Design one blade of a two-bladed folding propeller, 533 mm across, that turns clockwise seen from above. It pivots on a 7 mm pin 20 mm from the shaft, between two 16 mm washers 4.4 mm apart, and folds at least 90° either way past a block that reaches 7 mm from the shaft towards it. The propeller lifts 25 N at about 4,000 rpm and at most 50 N at 5,500 rpm, outdoors; 18,000 of these blades are needed a year.

Spin pulls this blade far harder than lift does, but lift bends it. At about 26 g, centred some 108 mm from the shaft, it pulls with 0.026 × 0.108 × 576² = 930 N at 5,500 rpm. Glass-filled nylon, PA6-GF30, takes that and can be moulded with its twist.

The root is a disc 21 mm across and 4.4 mm thick with a 7.2 mm bore. Beside the bore, 930 N over 13.8 × 4.4 mm makes 15 MPa on average. The disc ends 2.5 mm short of the block, so the blade can turn. Just outside the washer the neck is thickened on top, because lift bends it there. At most 25 N a blade, centred some 150 mm further out, makes 3,750 N mm; on the neck's 45 mm³ that alone would be 83 MPa. But spin holds the blade down with about 107 N m per radian, so it rises only 3.75 / 107 = 0.035 rad, or 2°. With a stiffness of 9,500 MPa and 110 mm⁴ the neck then keeps about 0.035 × √(9,500 × 110 × 930) = 1,100 N mm, or 24 MPa. The pull adds 14 MPa, which makes 38 MPa; damp PA6-GF30 breaks at about 100 MPa.

From there the chord grows to about 50 mm and narrows to 15.5 mm at the tip, where air is fastest. The section thins from 3.8 to 1.4 mm to keep mass away from the tip. The angle falls from about 16° at the widest part to 6° at the tip. Both edges are 0.9 mm thick, so the nylon fills them. The mould's parting follows the sections' mean line.

CAD program (build123d, mm):

```python
"""Blade CW."""

import math
from functools import cache
from build123d import *

DRAFT = 1                      # mouldings
SIDES = (1, -1)
PROP_D = 533
BLADE_PIVOT = 20
BLADE_ROOT_D = 21
BLADE_ROOT_T = 4.4
BLADE_LAND = 0.9
BLADE_PIN_D = 7
BLADE_CUFF, BLADE_CUFF_T = (10, 16, 14), 5.6                          # the oval swelling outboard of the washers: centres and width
BLADE_ROWS = [  # from the pivot: radius, trailing and leading edge across, their heights, thickness
    (3, -8.5, 8.5, 0, 0, 3.8), (9, -8.8, 8.7, 0, 0, 3.8), (16, -12, 9.3, -1.2, 0.6, 3.8), (24, -21, 10.8, -4.6, 1.8, 3.8),
    (33, -31, 12.4, -8.6, 3, 3.7), (44, -36, 13.6, -10.8, 3.8, 3.5), (58, -35, 14, -10.2, 4, 3.3), (78, -31.5, 13.5, -7.8, 4, 3.1),
    (105, -27, 12.6, -5.2, 3.9, 2.8), (140, -21.5, 11.4, -2.6, 3.7, 2.5), (175, -16.5, 10.2, -0.8, 3.4, 2.1),
    (210, -12, 9, 0.5, 3.2, 1.8), (PROP_D / 2 - BLADE_PIVOT, -8, 7.5, 1.4, 3, 1.4)]


def outline(points, corner=None):
    """A closed sketch. A point's third entry breaks its corner: "R2" rounds it, "C0.5" chamfers it."""
    if sum(a[0] * b[1] - a[1] * b[0] for a, b in zip(points, points[1:] + points[:1])) < 0:
        points = points[::-1]
    runs = []
    for before, here, after in zip(points[-1:] + points, points, points[1:] + points[:1]):
        p, how = Vector(*here[:2]), here[2] if len(here) > 2 else corner
        u, v = (Vector(*before[:2]) - p).normalized(), (Vector(*after[:2]) - p).normalized()
        size, half = float(how[1:]) if how else 0, math.radians(u.get_angle(v)) / 2
        if not size:
            runs.append([p])
        elif how[0] == "C":
            runs.append([p + u * size, p + v * size])
        else:
            runs.append([p + u * (size / math.tan(half)), p + (u + v).normalized() * (size / math.sin(half) - size), p + v * (size / math.tan(half))])
    edges = []
    for run, following in zip(runs, runs[1:] + runs[:1]):
        if len(run) > 1:
            edges.append(Edge.make_line(*run) if len(run) == 2 else Edge.make_three_point_arc(*run))
        if (following[0] - run[-1]).length > 1e-6:
            edges.append(Edge.make_line(run[-1], following[0]))
    return Face(Wire(edges))


def rect(x0, x1, y0, y1, r=0):
    return outline([(x0, y0), (x1, y0), (x1, y1), (x0, y1)], f"R{r}")


def disc(d, x=0, y=0):
    return Face(Wire.make_circle(d / 2, Plane((x, y, 0))))


def prism(sketch, z0, z1, draft=0, on=Plane.XY):
    """The sketch from z0 to z1, narrowing toward z1 by the draft."""
    rise = Vector(0, 0, abs(z1 - z0))
    solid = Solid.extrude_taper(sketch, rise, draft) if draft else Solid.extrude(sketch, rise)
    return on.location * Pos(0, 0, z0) * (solid if z1 > z0 else solid.mirror(Plane.XY))


def pad(sketch, z0, z1, draft=0, on=Plane.XY):
    add(prism(sketch, z0, z1, draft, on))


def pocket(sketch, z0, z1, draft=0, on=Plane.XY):
    add(prism(sketch, z0, z1, draft, on), mode=Mode.SUBTRACT)


def pad_both(sketch, half, draft, on=Plane.XY, mode=Mode.ADD):
    """Drafted both ways from the parting plane."""
    add(prism(sketch, 0, half, draft, on).fuse(prism(sketch, 0, -half, draft, on)), mode=mode)


def slot(x0, x1, width, y=0):
    """Round-ended, between two centres."""
    return rect(x0 - width / 2, x1 + width / 2, y - width / 2, y + width / 2, width / 2)


def camber(row, f):
    """The point of a section's mean line that lies the fraction f of the chord behind the leading edge."""
    x, trail, lead, low, high, _ = row
    return Vector(x, lead + (trail - lead) * f, high + (low - high) * f + 0.5 * (high - low) * f * (1 - f))


def aerofoil(row):
    stations = (0, 0.06, 0.18, 0.35, 0.55, 0.78, 1)
    swell = (0, 0.5, 0.88, 1, 0.85, 0.48, 0)
    upper, lower = ([camber(row, f) + Vector(0, 0, s * (BLADE_LAND + (row[5] - BLADE_LAND) * k) / 2) for f, k in zip(stations, swell)] for s in SIDES)
    return Face(Wire([Edge.make_spline(upper, parameters=stations), Edge.make_line(upper[-1], lower[-1]),
                      Edge.make_spline(lower, parameters=stations), Edge.make_line(lower[0], upper[0])]))


@cache
def make_blade_ccw():
    with BuildPart() as part:
        loft([aerofoil(row) for row in BLADE_ROWS])
        pad_both(disc(BLADE_ROOT_D), BLADE_ROOT_T / 2, DRAFT)
        pad(slot(*BLADE_CUFF), 0, BLADE_CUFF_T / 2, 3)
        pocket(disc(17), BLADE_ROOT_T / 2, BLADE_CUFF_T)
        pocket(disc(BLADE_PIN_D + 0.2), -BLADE_ROOT_T, BLADE_ROOT_T)
    return part.part


@cache
def make_blade_cw():
    with BuildPart() as part:
        add(make_blade_ccw())
        mirror(about=Plane.XZ, mode=Mode.REPLACE)
    return part.part


result = make_blade_cw()
```
